A motor controller sits on top of a drone's arm tube. This part encloses it on the +y side and keeps it on the tube. Datum: the tube's axis under the controller's middle, x along the tube, z up.
- Tube: 45 mm across, with a 6.2 mm hole in its side at x 0, z 0.
- Controller: cast case 114 mm long, 53 mm wide at its foot (z 14), slightly narrower at its top (z 50). Cooling fins rise to z 55 and need free air.
- M3 threads in its side at x ±46, z 23, for screws 6 mm long.
- The motor's and the lamp's leads leave the case at its +x end, within 14 mm of y 0 and below z 37, and run on into the next housing.
- Another cover closes the −y side and meets this one at y 0.
- The next housing on the arm begins at x 61.
- It bears the controller's weight and the rotor's vibration, in sun and spray.
- 12,000 a year.

The cover hooks the controller to the arm, so it is shaped as half a sleeve that reaches under the tube. A peg inside it enters the tube's hole and stops it from sliding or turning, and two M3 screws join it to the case.

It is moulded in glass-filled nylon with 2 mm walls, drawn sideways. The peg is cored by a 3 mm hole, which limits sink marks.

The side stands 29 mm from the axis beside the controller and swells to 31 mm beside the tube. Bosses at the screws touch the case, so tightening doesn't bend the wall. The −x end has a wall that fits the tube with 0.2 mm to spare; the +x end is open for the leads. Under the tube the sleeve clears it by 1.1 mm, so it is the peg that holds the controller down, and the sleeve hooks on only if the peg breaks. The edge stops 0.2 mm short of y 0, so the peg and the case, and not the other cover, set its place. A 113 mm long opening in the top leaves the fins in the air. The cover ends at x 60.3. Shallow beads mark its side.

The model, in CadQuery:

```python
"""Controller cover left."""

from math import radians, tan
import cadquery as cq

SIDES = (1, -1)
CAST_DRAFT = 1.5
MOULD_DRAFT = 1
CLEARANCE_HOLE = {3: 3.4, 4: 4.5, 5: 5.5, 6: 6.6, 8: 8.2}
TUBE_D = 45
COVER_PEG_D = 6
COVER_WALL = 2
COVER_GAP = 0.2
ESC_LENGTH = 114
ESC_W = 53
ESC_RIM = 14
ESC_SCREW_X, ESC_SCREW_Z, ESC_COVER_HALF = 46, 23, 29
ESC_COVER_BEADS = [((104, 2.6), (0, 13)), ((2.6, 32), (56, 27)), ((2.6, 32), (-56, 27))]


def lean(height, draft):
    return abs(height) * tan(radians(draft))


def peg(d, y0, y1, draft=0):
    """A round boss or core pin along y, d across at y0 and narrowing toward y1."""
    points = [(0, y0), (d / 2, y0), (d / 2 - lean(y1 - y0, draft), y1), (0, y1)]
    return cq.Workplane("XY").polyline(points).close().revolve(360, (0, 0), (0, 1))


def controller_cover_body(inset=0):
    half, end = ESC_COVER_HALF, ESC_LENGTH / 2 + 3.3
    section = [(-10, -25.8), (13, -25.3), (half + 2, -9), (half + 2, 3), (half, 7), (half, 46), (half - 5, 53), (-10, 54)]
    wire = cq.Wire.makePolygon([cq.Vector(0, y, z) for y, z in section], close=True)
    wire = wire.fillet2D(3, wire.Vertices())
    profile = cq.Workplane("YZ").newObject([wire]).toPending()
    if inset:
        profile = profile.offset2D(-inset)

    # plan view: drafted closed end at -x, square end at +x
    y0, y1 = COVER_GAP, half + 10
    plan = (
        cq.Workplane("XY")
        .polyline([
            (inset - end + lean(y0, MOULD_DRAFT), y0),
            (end + inset, y0),
            (end + inset, y1),
            (inset - end + lean(y1, MOULD_DRAFT), y1),
        ])
        .close()
        .extrude(100, both=True)
    )
    return profile.extrude(end + 10, both=True).intersect(plan)


end = ESC_LENGTH / 2
body = controller_cover_body().cut(controller_cover_body(COVER_WALL))
body = body.cut(cq.Workplane("YZ").circle((TUBE_D + 0.4) / 2).extrude(100, both=True))

# the fins stand out of the top
fins = (
    cq.Workplane("XY", origin=(0, 0, 44))
    .rect(ESC_LENGTH - 1, ESC_W - 1)
    .extrude(16)
    .edges("|Z")
    .fillet(4)
)
body = body.cut(fins)

corner = (
    cq.Workplane("XZ")
    .polyline([(-end - 10, -13), (14 - end, -13), (28 - end, -30), (-end - 10, -30)])
    .close()
    .extrude(500, both=True)
)
body = body.cut(corner)

for (width, height), (x, z) in ESC_COVER_BEADS:
    bead = (
        cq.Workplane("ZX", origin=(x, ESC_COVER_HALF, z))
        .placeSketch(cq.Sketch().rect(height, width).vertices().fillet(1))
        .extrude(0.8, taper=30)
    )
    body = body.union(bead)

# keys the cover to the tube
body = body.union(peg(COVER_PEG_D + 0.2, ESC_COVER_HALF + 1, TUBE_D / 2 - 3, MOULD_DRAFT))
body = body.cut(peg(3, TUBE_D / 2 - 3, ESC_COVER_HALF - 1, MOULD_DRAFT))

for s in SIDES:
    at = (s * ESC_SCREW_X, 0, ESC_SCREW_Z)
    boss = peg(8, ESC_COVER_HALF - 1, ESC_W / 2 - lean(ESC_SCREW_Z - 4 - ESC_RIM, CAST_DRAFT))
    body = body.union(boss.translate(at))
    body = body.cut(cq.Workplane("ZX", origin=at).circle(CLEARANCE_HOLE[3] / 2).extrude(50))

result = body
```
